This is the middle of a survey drone's body: it houses the camera and takes both wings. Axes: x ahead of the firewall, y from the centre line, z above ground.
- Body: flat wing roots at y ±77, flat belly at z 3, deck to z 78.
- Rear joint at x 19, taking a 64 × 34 mm spigot at z 43. Front joint at x 136, over a lip.
- Wings: Ø10 joiner at x 128, z 46; Ø4 pins at x 50, z 41.5; 11 × 5 mm plugs at x 103, z 44; M4 collared screws at x 76, y ±85, clamping at z 33.
- M3 points: cradle x 80/110, y ±58, z 27.5; tray x 126, y ±37, z 14; skid x 64, y ±18.
- Lens at x 91: Ø40 view, Ø46 × 1.1 mm pane.
- Speed controller, 30 × 40 × 9 mm, at x 42, z 22.
- Top hatch with 6 × 3 mm magnets at x 44, y ±42, z 59.5.
- Each pin brings 17 N. Strong sun; 120 yearly.

The joiner passes from wing to wing, so their bending cancels in the tube and the bay sees mainly the 17 N at each pin. That allows a 1.2 mm skin, printed on end in ASA for the sun. Material goes only where something bears: the joiner slides in 10.4 mm bores with seats 11 mm deep, and the pins in 4.4 mm bores.

A 3.4 mm lug stands out under each wing root. Its slot opens outboard, so the wing's screw slides in with the wing, and a 1 mm recess below traps the screw's collar.

The cradle's bosses run down into the belly and out into the side walls, so they are held on two sides. The pane lies in a 48 mm rebate, 1.3 mm deep, with 1 mm all round for sealant. A ledge round the opening carries the hatch. It is cut away at the rear, so that a fingernail hooks 2.5 mm under the edge. A 2.5 mm drain lets water out.

CAD program (CadQuery, mm):

```python
"""Camera bay."""

import cadquery as cq
from math import copysign, hypot

SIDES = 1, -1
M3_INSERT = 4
M4_CLEAR = 4.5
BOSS_D = 8
LEAD_IN = 0.3
MAGNET_D = 6
MAGNET_H = 3
MAGNET_BOSS = 9
INSERT_DEEP = 5.5
BOSS_WALL = 2
BOSS_RUN = 18
WALL, PLAY, BURIED = 1.2, 0.2, 0.6
ROOT_Y, TAIL_HALF, FACET_X, FIREWALL, TAIL_CORNER, TAIL_EDGE = 77, 39, 34, 3, 6, 2.5
BELLY_Z = 3  # flat land for the skid
ACROSS = (0, 0.3, 0.55, 0.75, 0.9)  # where the heights of a row stand, as parts of its half width
WIDE = ROOT_Y / ACROSS[-1]  # sections run on past the wing roots, and are cut off there
POD_ROWS = [  # x, half width, height of the widest line, five heights of the deck, five of the belly
    (-5, WIDE, 39, 62.5, 61, 55.5, 49, 44.5, 27, 27, 28.5, 32, 34.5),
    (17, WIDE, 40, 66.5, 65, 60, 52, 45.5, 17, 18, 23, 30, 34.5),
    (35, WIDE, 41, 69.5, 68, 62.5, 54, 47.5, 9, 10.5, 17, 27, 33.5),
    (60, WIDE, 42, 72.5, 71, 66, 58.5, 52, 0, 2, 10, 22, 32.5),
    (100, WIDE, 44, 76, 74.5, 70, 63.5, 57, -4, -2, 7, 19, 31),
    (136, WIDE, 44, 78, 77, 73, 66, 59.5, -4, -2, 7, 19, 30),
    (150, WIDE, 44, 83, 80.5, 74.5, 66.5, 60, -4, -2, 7, 19, 30),
    (175, WIDE, 44, 85.5, 82.5, 75, 66.5, 60, -4, -2, 7, 19, 30),
    (205, WIDE, 42, 84.5, 81, 71.5, 63, 56.5, -4, -2, 7, 19, 30.5),
    (230, WIDE, 39, 82.5, 79, 69, 57, 49, -4, -2, 7.5, 20, 31.5),
    (243, 77, 38, 81.5, 78.5, 70.5, 58.5, 48, -4, -2, 6, 17, 28),
    (258, 60, 39, 79.5, 77.5, 72.5, 64, 54, -3.5, -1.5, 4, 12, 23),
    (280, 47.5, 40, 75.5, 74, 70, 64, 55.5, 0, 1.5, 6, 13, 23),
    (305, 37.5, 40, 68, 66.5, 63.5, 59, 52.5, 9, 10.5, 14, 19, 27),
    (324, 26, 41, 59, 58, 56, 53.5, 49, 21, 22, 24.5, 28, 33),
    (334, 14, 42, 51, 50.5, 49.5, 48, 46, 32, 32.5, 34, 35.5, 38),
    (337, 4, 42, 44.5, 44.4, 44.1, 43.6, 43.1, 39.5, 39.6, 39.9, 40.4, 40.9)]
BAY_SEAM = 136
TAIL_SEAM = [(19, 42), (1, 60)]  # square across the deck, then square to each facet
REAR_STATIONS = tuple(range(-4, BAY_SEAM + 1, 14))
TAIL_SPIGOT, TAIL_SPIGOT_Z, TAIL_SPIGOT_L = (64, 34, 8), 43, 3.6  # wide, high, corner
HATCH_OUTLINE = [(24, 16, 4), (35, 27, 6), (35, 51, 8), (53, 51, 14), (75, 70, 5)]  # x, y, corner radius
LEDGE = 3.5
NAIL_SLOT = (2, 28)
NAIL_HOOK = 2.5
HATCH_MAGNET, HATCH_MAGNET_Z = (44, 42), 59.5
SKID_BOSS = 6
SKID_SCREWS = [(x, s * 18) for x in (64, 256) for s in SIDES]
DRAIN_D, DRAINS = 2.5, (127.5, 180)
CAMERA_X = 91
CAMERA_Z = 31
LENS_WINDOW = 40
PANE_D, PANE_T, PANE_ROOM = 46, 1.1, 1  # the pane lies in a rebate over the skid, which overlaps its rim
CRADLE_FLOOR = 1.5
PAD = (52, 20, 2)
CRADLE_Z = CAMERA_Z - PAD[2] - CRADLE_FLOOR
CRADLE_SCREWS = [(x, s * 58) for x in (80, 110) for s in SIDES]
TIE_SLOT = (3.2, 1.6)
ESC_AT, ESC, ESC_RIB_Y, ESC_STOP, ESC_TIES = (42, 0, 22), (30, 40, 9), 13, (1.6, 3), (31, 53)
TRAY_Z = 14
TRAY_SCREWS = [(x, s * y) for x, y in ((126, 37), (268, 29)) for s in SIDES]
JOINER_AT = (128, 46)
JOINER_D = 10
JOINER_SEAT = 11
PIN_AT = (50, 41.5)
PIN_D = 4
PIN_OUT = 8
LOCK_X = 76
LOCK_Y = 85
LOCK_Z = 33
LUG, LUG_FAIRING, LOCK_COLLAR, LOCK_SINK = (13, 14.5, 3.4), 9, (8, 3), 1  # the lug that the wing's thumb screw clamps
PLUG_AT, PLUG, PLUG_SEAT = (103, 44), (11, 8, 5), (14, 8, 6)


def through(rows, x):
    """The row at x, on curves that pass through the given rows and never overshoot them."""
    k = min(max(sum(r[0] <= x for r in rows) - 1, 0), len(rows) - 2)
    h = rows[k + 1][0] - rows[k][0]
    t = (x - rows[k][0]) / h

    def slope(i, j):
        p, q = ((rows[n + 1][j] - rows[n][j]) / (rows[n + 1][0] - rows[n][0]) for n in (max(i - 1, 0), min(i, len(rows) - 2)))
        return 2 * p * q / (p + q) if p * q > 0 else 0

    return [(1 + 2 * t) * (1 - t) ** 2 * rows[k][j] + t * (1 - t) ** 2 * h * slope(k, j) + t * t * (3 - 2 * t) * rows[k + 1][j] + t * t * (t - 1) * h * slope(k + 1, j)
            for j in range(1, len(rows[0]))]


def both(x, y):
    return [(x, s * y) for s in SIDES]


def outline(half):
    """A flat face, from the corners (x, y) or (x, y, radius) of its left half."""
    corners = [*half, *((p[0], -p[1], *p[2:]) for p in half[::-1])]
    face = cq.Face.makeFromWires(cq.Wire.makePolygon([cq.Vector(p[0], p[1], 0) for p in corners[::-1]], close=True))
    for x, y, radius in (p for p in corners if len(p) > 2):
        face = face.fillet2D(radius, [min(face.Vertices(), key=lambda v: hypot(v.X - x, v.Y - y))])
    return face


def prism(face, z0=-10, z1=120):
    solid = cq.Solid.extrudeLinear(face, cq.Vector(0, 0, z1 - z0))
    return cq.Workplane(obj=solid).translate((0, 0, z0))


def slab(x0=-300, x1=400, y0=-100, y1=100, z0=-10, z1=120):
    return cq.Workplane(origin=(x0, y0, z0)).box(x1 - x0, y1 - y0, z1 - z0, centered=False)


def at_root(x, z, y=ROOT_Y):
    """A workplane on the left wing root, its normal pointing inboard."""
    return cq.Workplane("XZ", origin=(x, y, z))


def seat(d, deep):
    """A bore that runs down from z = 0, with a lead-in at its mouth."""
    r = d / 2
    section = [(0, 0), (r + LEAD_IN, 0), (r, -LEAD_IN), (r, -deep), (0, -deep)]
    return cq.Workplane("XZ").polyline(section).close().revolve(360, (0, 0, 0), (0, 1, 0))


def copies(part, points):
    """The part, set at each of these points."""
    return cq.Workplane().pushPoints(points).eachpoint(lambda loc: part.val().moved(loc))


def pod_points(x):
    w, mid, *z = through(POD_ROWS, x)
    half = [*zip((f * w for f in ACROSS), z), (w, mid), *zip((f * w for f in ACROSS[::-1]), z[::-1])]
    return [cq.Vector(0, y, h) for y, h in half[::-1] + [(-y, h) for y, h in half[1:-1]]]


def pod_section(x, wall):
    """The pod's outline at x, set in by a wall that is measured square to the skin."""
    steps = (3.0, 2.6, 2.2, 1.9, 1.7)
    knots = [sum(((steps + steps[::-1]) * 2)[:k], 0.0) for k in range(21)]
    skin = cq.Edge.makeSpline(pod_points(x), periodic=True, parameters=knots)
    points = []
    for knot, p, before, after in zip(knots, pod_points(x), pod_points(x - 1), pod_points(x + 1)):
        inward = cq.Vector(1, 0, 0).cross(skin.tangentAt(knot, mode="parameter"))
        points.append(p + inward * (wall * hypot(1, (after - before).dot(inward) / 2)) + cq.Vector(x, 0, 0))
    return cq.Wire.assembleEdges([cq.Edge.makeSpline(points, periodic=True, parameters=knots)])


def pod(wall=0):
    """The pod's rear, or the room that a wall leaves in it: flat at the wing roots, the belly and the tail's facets."""
    facet = lambda y: 2 * wall + (y - TAIL_HALF) * FACET_X / (ROOT_Y - TAIL_HALF)
    back, side = wall * FIREWALL / WALL, ROOT_Y - wall
    plan = outline([(back, TAIL_HALF + (back - 2 * wall) * (ROOT_Y - TAIL_HALF) / FACET_X, TAIL_CORNER - wall), (facet(side), side), (400, side)])
    body = cq.Solid.makeLoft([pod_section(x, wall) for x in REAR_STATIONS])
    return cq.Workplane(obj=body).intersect(prism(plan, BELLY_Z + wall))


def is_tail_edge(edge):
    """Whether deck or belly meets a facet here."""
    p = edge.positionAt(0.5)
    facet = (abs(p.y) - TAIL_HALF) * FACET_X / (ROOT_Y - TAIL_HALF)
    return edge.geomType() != "LINE" and p.x < FACET_X and abs(p.x - facet) < 0.01


def behind_tail_seam(shift=0):
    (x0, y0), (x1, y1) = TAIL_SEAM
    return prism(outline([(-30, 100), (x1 - 20 + shift, y1 + 20 + 0.4 * shift), (x0 + shift, y0 + 0.4 * shift)]))


def hatch_plan(grow):
    """The camera hatch seen from above, grown all round; the shape runs on past the front joint, where the hatch ends."""
    face = outline([*HATCH_OUTLINE, (BAY_SEAM + 20, HATCH_OUTLINE[-1][1])])
    return prism(cq.Face.makeFromWires(face.outerWire().offset2D(grow)[0]) if grow else face, 48)


belly = cq.Workplane(origin=(0, 0, BELLY_Z))
upright = (True, True, False)

fittings = (
    cq.Workplane(origin=(0, 0, CRADLE_Z))
    .pushPoints([(x, y + copysign(BOSS_RUN / 2, y)) for x, y in CRADLE_SCREWS])
    .slot2D(BOSS_RUN + BOSS_D, BOSS_D, 90)
    .extrude(-CRADLE_Z)
)
fittings = fittings.union(
    cq.Workplane(origin=(0, 0, BELLY_Z)).pushPoints(TRAY_SCREWS[:2]).circle(BOSS_D / 2 - 0.3).extrude(TRAY_Z - BELLY_Z)
).union(
    cq.Workplane(origin=(0, 0, BELLY_Z)).pushPoints(SKID_SCREWS[:2]).circle(BOSS_D / 2).extrude(SKID_BOSS)
)
# ribs for the speed controller, with a stop at each end and eyes for its ties
ribs = (
    cq.Workplane()
    .pushPoints(both(ESC_AT[0], ESC_RIB_Y))
    .box(ESC[0] + 2 * (PLAY + ESC_STOP[0]), BOSS_WALL, ESC_AT[2] + ESC_STOP[1], centered=upright)
    .cut(cq.Workplane(origin=ESC_AT).box(ESC[0] + 2 * PLAY, ESC[1], ESC[2], centered=upright))
    .cut(
        cq.Workplane(origin=(0, 0, ESC_AT[2] - BOSS_WALL - TIE_SLOT[1]))
        .pushPoints([(x, 0) for x in ESC_TIES])
        .box(TIE_SLOT[0], ESC[1], TIE_SLOT[1], centered=upright)
    )
)
fittings = fittings.union(ribs).union(
    cq.Workplane(origin=(CAMERA_X, 0, BELLY_Z)).circle(PANE_D / 2 + PANE_ROOM + WALL).extrude(PANE_T + PLAY + WALL)
)
root_seats = (
    at_root(*JOINER_AT).circle(JOINER_D / 2 + BOSS_WALL).extrude(JOINER_SEAT)
    .union(at_root(*PIN_AT).circle(PIN_D / 2 + BOSS_WALL).extrude(PIN_OUT))
    .union(at_root(*PLUG_AT).rect(PLUG_SEAT[0], PLUG_SEAT[1]).extrude(PLUG_SEAT[2]))
)
fittings = fittings.union(root_seats).union(root_seats.mirror("XZ"))
fittings = fittings.union(
    cq.Workplane(origin=(0, 0, HATCH_MAGNET_Z - MAGNET_H - WALL))
    .pushPoints(both(HATCH_MAGNET[0] - 3, HATCH_MAGNET[1] + 3))
    .box(MAGNET_BOSS + 6, MAGNET_BOSS + 6, 20, centered=upright)
)
fittings = fittings.cut(hatch_plan(-LEDGE).intersect(slab(z0=HATCH_MAGNET_Z)))
ledge = (  # it runs back to the bulkhead, and out to the wing roots
    hatch_plan(LEDGE - 0.5)
    .union(slab(TAIL_SEAM[0][0] + BURIED, HATCH_OUTLINE[1][0], -HATCH_OUTLINE[1][1], HATCH_OUTLINE[1][1], 48))
    .union(slab(HATCH_OUTLINE[-1][0] - LEDGE, BAY_SEAM, z0=48))
    .cut(hatch_plan(-LEDGE))
    .cut(pod(2 * WALL + PLAY))
    .cut(slab(x0=BAY_SEAM - 0.5))
)
fittings = fittings.union(ledge).intersect(pod(BURIED))

# the wing's thumb screw slides into its slot, and the screw's collar locks in its seat
half = [(LUG[0] / 2 + LUG_FAIRING, ROOT_Y - 5), (LUG[0] / 2, ROOT_Y + LUG[1])]
lug = (
    cq.Workplane(origin=(0, 0, LOCK_Z))
    .polyline([(LOCK_X + x, y) for x, y in half] + [(LOCK_X - x, y) for x, y in half[::-1]])
    .close()
    .extrude(-LUG[2])
    .edges("|Z")
    .fillet(2)
    .cut(
        cq.Workplane(origin=(LOCK_X, LOCK_Y + LUG[1] / 2, LOCK_Z))
        .slot2D(LUG[1] + M4_CLEAR, M4_CLEAR, 90)
        .extrude(-LUG[2])
    )
    .faces(">Z")
    .edges()
    .chamfer(2 * LEAD_IN)
    .cut(cq.Workplane(origin=(LOCK_X, LOCK_Y, LOCK_Z - LUG[2])).circle(LOCK_COLLAR[0] / 2 + PLAY).extrude(LOCK_SINK))
)

bay = pod().cut(behind_tail_seam())
bay = bay.cut(pod(WALL).cut(behind_tail_seam(WALL)))
bay = bay.union(fittings).union(lug).union(lug.mirror("XZ"))
bay = bay.cut(hatch_plan(0).cut(pod(WALL + PLAY)))
bay = bay.cut(slab(HATCH_OUTLINE[0][0] + PLAY, HATCH_OUTLINE[0][0] + NAIL_SLOT[0] + NAIL_HOOK, -NAIL_SLOT[1] / 2, NAIL_SLOT[1] / 2, HATCH_MAGNET_Z))  # a nail hooks under the hatch
bay = bay.cut(
    cq.Workplane("YZ", origin=(TAIL_SEAM[0][0] - 1, 0, TAIL_SPIGOT_Z))
    .rect(TAIL_SPIGOT[0] + 2 * PLAY, TAIL_SPIGOT[1] + 2 * PLAY)
    .extrude(TAIL_SPIGOT_L + 1.5)
    .edges("|X")
    .fillet(TAIL_SPIGOT[2] + PLAY)
)
bay = bay.cut(
    cq.Workplane(origin=(CAMERA_X, 0, BELLY_Z)).circle(LENS_WINDOW / 2).extrude(SKID_BOSS)
    .union(cq.Workplane(origin=(CAMERA_X, 0, BELLY_Z)).circle(PANE_D / 2 + PANE_ROOM).extrude(PANE_T + PLAY))
)
bay = bay.cut(cq.Workplane(origin=(DRAINS[0], 0, BELLY_Z)).circle(DRAIN_D / 2).extrude(2 * WALL))
bay = bay.cut(copies(seat(M3_INSERT, INSERT_DEEP), [(x, y, CRADLE_Z) for x, y in CRADLE_SCREWS] + [(x, y, TRAY_Z) for x, y in TRAY_SCREWS[:2]]))
from_below = seat(M3_INSERT, SKID_BOSS + 1).rotate((0, 0, 0), (1, 0, 0), 180)
bay = bay.cut(copies(from_below, [(x, y, BELLY_Z) for x, y in SKID_SCREWS[:2]]))
bay = bay.cut(copies(seat(MAGNET_D + PLAY, MAGNET_H), [(x, y, HATCH_MAGNET_Z) for x, y in both(*HATCH_MAGNET)]))
for (x, z), d in ((JOINER_AT, JOINER_D + 2 * PLAY), (PIN_AT, PIN_D + 2 * PLAY)):  # sliding fits as printed
    bore = seat(d, JOINER_SEAT + 1).rotate((0, 0, 0), (1, 0, 0), -90).translate((x, ROOT_Y, z))
    bay = bay.cut(bore).cut(bore.mirror("XZ"))
plug = at_root(*PLUG_AT).box(PLUG[0] + PLAY, PLUG[2] + PLAY, 2 * PLUG[1])
bay = bay.cut(plug).cut(plug.mirror("XZ"))
bay = bay.edges().filter(is_tail_edge).fillet(TAIL_EDGE)

result = bay
```
